- Front end of a robot's forearm: joins a steel pipe, 194 × 10 mm, to the reducer that rolls the wrist.
- Datum: end of the pipe, z toward the wrist.
- Reducer: its 300 mm flange lands at z = 92, with 24 M10 screws on a 280 mm circle. Its 240 mm case needs a pilot; its rear end reaches back to z = 62. An O-ring of 258 mm bore in the flange seals on the face at z = 92.
- A 56 mm drive shaft passes through. Its ball bearing, 80 mm outside and 16 wide, sits from z = 30 to 46; behind it, from z = 17, an oil seal, 68 mm outside and 8 wide.
- These seats must be true to the flange at the pipe's other end.
- Grease enters and leaves the reducer on opposite sides, by M10 ports. A 6 mm gauge pin marks zero.
- Loads: 5,000 N m bending, 3,900 N m twist.
- 200 a year.

It has to be welded to the pipe and still hold a bearing, so the order of work rules the shape. It is turned from S355 with 3 mm of stock on the seats, and welded by a 9 mm bevel over an 8 mm backing spigot. The weldment is stress-relieved, and only then milled: first the flange at the other end, then this part, located by that flange. That removes the weld's distortion.

A cone widens from 194 to 298 mm over 46 mm. The rim round the 240 mm pilot is 29 mm thick and 34 mm long, enough for M10 threads 21 mm deep.

The pocket's floor lies at z = 58, 4 mm behind the reducer. Between its corner and the cone 19 mm of steel remain, and 16 mm at the grease channels.

Those two channels are needed because the reducer's case fills its pilot and would shut the ports. They cut 5 mm into the wall and lead down to the grease room. Spot faces on the rim seat the filler and give the gauge hole a flat start.

CAD program (CadQuery, mm):

```python
"""Pipe bell. z points toward the wrist; the end of the pipe lies at z = 790 (PIPE_END)."""

import cadquery as cq

LEAD_IN = 1
EDGE = 0.5
PITCH = {10: 1.5}
TAP_DRILL = {10: 8.5}
CLEAR = {6: 6.6}
POINT = 0.3  # a drill's point, in diameters
GRIP = 0.012

BEARING_SEAT = 80 - GRIP
SHAFT_SEAL = (55, 68, 8)
REDUCER_LENGTH, REDUCER_BODY, REDUCER_FLANGE = 115, 240, 85
CASE_BOLTS = (280, 24, 10)  # circle, count, size
PIPE_THROAT = 60
ROLL_OUTPUT_Z = 967
PIPE_D, PIPE_WALL, PIPE_END = 194, 10, ROLL_OUTPUT_Z - 177
BEVEL, BACKING = PIPE_WALL - 1, 8
SPIGOT_BORE = 130
SPIGOT_D = PIPE_D - 2 * PIPE_WALL - 0.7
ROLL_BEARING_Z = PIPE_END + 30
SHAFT_SEAL_Z = ROLL_BEARING_Z - 13  # the floor of its seat
BELL_D, BELL_FACE, BELL_FLOOR = 298, ROLL_OUTPUT_Z - REDUCER_FLANGE, ROLL_OUTPUT_Z - REDUCER_LENGTH - 4
BELL_START = PIPE_END - BACKING
BELL_CHANNEL_D, BELL_CHANNEL_DEPTH = 26, 5
BELL_CHANNEL_R = (REDUCER_BODY - BELL_CHANNEL_D) / 2 + BELL_CHANNEL_DEPTH
PAD_D, PAD_SINK = 30, 2
PAD_R, PAD_Z = BELL_D / 2 - PAD_SINK, BELL_FACE - 17
BELL_CLAMP_SINK = 12  # for the fixture's screws


def drill(places, d, tip):
    """Pointed drill holes at the places of a workplane, their tips that deep."""
    section = [(0, -tip), (d / 2, POINT * d - tip), (d / 2, 0), (0, 0)]
    cutter = cq.Workplane("XZ").polyline(section).close().revolve(360, (0, 0, 0), (0, 1, 0)).val()
    return places.eachpoint(lambda place: cutter.moved(place), True)


# The half section, as (diameter, z)
section = [
    (SPIGOT_BORE + 2 * EDGE, BELL_START),
    (SPIGOT_D - 2 * EDGE, BELL_START),
    (SPIGOT_D, BELL_START + EDGE),
    (SPIGOT_D, PIPE_END),
    (PIPE_D - 2 * BEVEL, PIPE_END),
    (PIPE_D, PIPE_END + BEVEL),
    (PIPE_D, PIPE_END + BEVEL + 3),
    (BELL_D, BELL_FACE - 34),
    (BELL_D, BELL_FACE),
    # the reducer's seat
    (REDUCER_BODY + 2 * LEAD_IN, BELL_FACE),
    (REDUCER_BODY, BELL_FACE - LEAD_IN),
    (REDUCER_BODY, BELL_FLOOR),
    # the bearing's seat
    (BEARING_SEAT + 2 * LEAD_IN, BELL_FLOOR),
    (BEARING_SEAT, BELL_FLOOR - LEAD_IN),
    (BEARING_SEAT, ROLL_BEARING_Z),
    # the shaft seal's seat
    (SHAFT_SEAL[1] + 2 * LEAD_IN, ROLL_BEARING_Z),
    (SHAFT_SEAL[1], ROLL_BEARING_Z - LEAD_IN),
    (SHAFT_SEAL[1], SHAFT_SEAL_Z),
    (PIPE_THROAT, SHAFT_SEAL_Z),
    (PIPE_THROAT, PIPE_END + 8 + EDGE),
    (PIPE_THROAT + 2 * EDGE, PIPE_END + 8),
    (SPIGOT_BORE, PIPE_END + 8),
    (SPIGOT_BORE, BELL_START + EDGE),
]
bell = (
    cq.Workplane("XZ")
    .polyline([(d / 2, z) for d, z in section])
    .close()
    .revolve(360, (0, 0, 0), (0, 1, 0))
)

# Channels in the wall of the reducer's seat
bell = bell.cut(
    cq.Workplane("XY", origin=(0, 0, BELL_FLOOR))
    .pushPoints([(-BELL_CHANNEL_R, 0), (BELL_CHANNEL_R, 0)])
    .circle(BELL_CHANNEL_D / 2)
    .extrude(BELL_FACE - BELL_FLOOR + 1)
)

# Spot faces: for the gauge hole that marks the wrist's zero, and the filler
zero_pad = cq.Workplane("XZ", origin=(0, -PAD_R, PAD_Z))
filler_pad = cq.Workplane("YZ", origin=(-PAD_R, 0, PAD_Z))
bell = bell.cut(zero_pad.circle(PAD_D / 2).extrude(PAD_SINK + 1))
bell = bell.cut(filler_pad.circle(PAD_D / 2).extrude(-PAD_SINK - 1))

# M10 ports, from the channels outward
for side, z in ((1, BELL_FLOOR + 7), (-1, PAD_Z)):
    port = cq.Workplane("YZ", origin=(side * BELL_CHANNEL_R, 0, z)).circle(10 / 2).extrude(side * 40)
    bell = bell.cut(port)

# One of a pair across a joint. The two pins of the mastering gauge enter them only when the axis stands at zero
zero_drill = 6 - 0.3
bell = bell.cut(drill(zero_pad.pushPoints([(0, 0)]), zero_drill, round(8 + 0.2 + POINT * zero_drill, 1)))
bell = bell.cut(zero_pad.circle(6 / 2).extrude(-8))

# Tapped holes for the reducer's case
face = cq.Workplane("XY", origin=(0, 0, BELL_FACE))
bolt_circle, bolt_count, bolt_d = CASE_BOLTS
bolts = face.polarArray(bolt_circle / 2, 180 / bolt_count, 360, bolt_count)
tap_drill = TAP_DRILL[bolt_d]
bell = bell.cut(drill(bolts, tap_drill, round(21 + 2 * PITCH[bolt_d] + POINT * tap_drill, 1)))
bell = bell.cut(bolts.circle(bolt_d / 2).extrude(-21))

# Sunk clearance holes for the fixture's screws
clamps = face.polarArray(bolt_circle / 2, 45, 360, 4)
for d, depth in ((CLEAR[6], 46), (BELL_CLAMP_SINK, 6)):
    bell = bell.cut(drill(clamps, d, round(depth + 1 + POINT * d, 1)))

result = bell
```
